Rain must not enter a drone's body round its battery socket, which rises through an opening in the flat top deck.

- Datum: the socket's centre on the deck's upper face.
- Socket: 10.5 x 21.5 mm, rising 6 mm above the deck. At one short end both corners are cut by 2.6 mm; at the other they are rounded by about 1 mm.
- Deck opening: 12.5 x 23.5 mm, corner radius 2 mm.
- The mating plug comes down to the socket's top and must seat fully.
- Beyond the rounded end, a boxed device stands on the deck with its face 16 mm from the centre; touching it is allowed.
- Fitted from above after the deck is on; the socket moves slightly with the frame.
- 50 a year.

The gap to close is 1 mm wide along the sides, between a fixed deck and a socket that moves a little. A flat rubber gasket follows that movement, and at 50 a year cutting it by water jet from chloroprene sheet saves a mould. It must not be cut by laser: chloroprene contains chlorine, and the heat would release hydrogen chloride, which is toxic and corrodes the machine.

Its hole repeats the socket's keyed shape at 9.7 x 20.7 mm, 0.8 mm smaller each way. The rubber therefore stretches round the socket and hugs it. The cut corners mean that it fits one way round only.

Outside it measures 19 x 32 mm with 6 mm corners. It covers the deck by at least 3.2 mm beyond the opening, enough for a band of adhesive, and its end just reaches the device's face. At 2 mm thick it leaves 4 mm of the socket standing free, so the plug seats without touching it.

The model, in CadQuery:

```python
"""Socket seal. Lies on the deck and hugs the battery socket."""

import cadquery as cq

XT90 = (10.5, 21.5)
SEAL, SEAL_GRIP = (19, 32, 2), 0.8


def keyed_outline(long, wide):
    """Two corners are cut, so that a plug goes in one way only."""
    cut = min(long, wide)
    return (
        cq.Sketch()
        .rect(long, wide)
        .vertices("<Y")
        .chamfer(cut / 4)
        .reset()
        .vertices(">Y")
        .fillet(cut / 10)
        .reset()
    )


opening = (
    cq.Workplane("XY")
    .placeSketch(keyed_outline(XT90[0] - SEAL_GRIP, XT90[1] - SEAL_GRIP))
    .extrude(SEAL[2])
)

seal = (
    cq.Workplane("XY")
    .box(*SEAL, centered=(True, True, False))
    .edges("|Z")
    .fillet(6)
    .cut(opening)
)

result = seal
```
